Design the side arm of the sliding yoke that carries a track's idler wheel on a compact dumper. Two arms straddle the wheel, and a cross head joins them and pushes on a recoil spring. The datum is the wheel's axis, with x pointing away from the head.

- The wheel's shaft has a 19.96 mm spigot at each end, which sits in the arm.
- The wheel's radius is 142 mm. The head's face is at x −165.
- The head is 19 mm thick and held by two M8 × 35 screws per arm, 14 mm above and below the axis.
- The arm slides between guide bars 51 mm apart.
- Sideways there are 16.9 mm between the shaft's shoulder and the frame's wall.
- At the end of the recoil the wheel pushes toward the head with 21.7 kN, shared by two arms.
- Grit and mud; 240 a year.

Each arm is a strut: 10.9 kN of compression from the shaft to the head. The screws only hold the yoke together, because the end face carries the push.

The guide bars set the height at 50 mm, with 0.5 mm of play at top and bottom. For thickness I take 15.88 mm S355 plate, which leaves 1 mm sideways. Strength alone would allow less: the shaft's bearing pressure is 10,900 / (20 × 15.88) = 34 MPa. But the M8 threads go into the plate's edge, and at this thickness they keep 3.9 mm of steel on either side.

The outline is laser-cut. The 20 mm hole is reamed for the spigot, and the end is drilled 22 mm deep and tapped for 18. The screws enter 16 mm, two diameters.

The arm ends 30 mm beyond the axis, which leaves 20 mm of plate past the hole. The two corners there are rounded to 12 mm.

The model, in build123d:

```python
"""Yoke arm."""

from build123d import *

T16 = 15.88
YOKE_HEIGHT = 50
YOKE_REACH = 165
YOKE_TAIL = 30
YOKE_SCREW_Z = 14
YOKE_SEAT = 20
YOKE_THREAD = 18
YOKE_HOLE = 22


def outline(corners):
    """A face through corners (x, y) or (x, y, radius)."""
    with BuildSketch() as face:
        Polygon(*[corner[:2] for corner in corners], align=None)
        for corner in corners:
            if len(corner) > 2:
                fillet(face.vertices().sort_by_distance(corner[:2])[0], corner[2])
    return face.sketch


def plate(corners, thickness, plane=Plane.XY, mode=Mode.ADD):
    extrude(plane * outline(corners), thickness, dir=plane.z_dir, mode=mode)


def holes(points, diameter, depth, plane=Plane.XY):
    """Holes from the plane along its normal."""
    with BuildSketch() as circles:
        with Locations(*points):
            Circle(diameter / 2)
    extrude(plane * circles.sketch, depth, dir=plane.z_dir, mode=Mode.SUBTRACT)


with BuildPart() as part:
    plate([(-YOKE_REACH, -YOKE_HEIGHT / 2), (YOKE_TAIL, -YOKE_HEIGHT / 2, 12), (YOKE_TAIL, YOKE_HEIGHT / 2, 12), (-YOKE_REACH, YOKE_HEIGHT / 2)], T16)
    holes([(0, 0)], YOKE_SEAT, T16)
    for diameter, depth in ((8, YOKE_THREAD), (6.8, YOKE_HOLE)):
        holes([(y, T16 / 2) for y in (-YOKE_SCREW_Z, YOKE_SCREW_Z)], diameter, depth, Plane.YZ.offset(-YOKE_REACH))

result = part.part
```
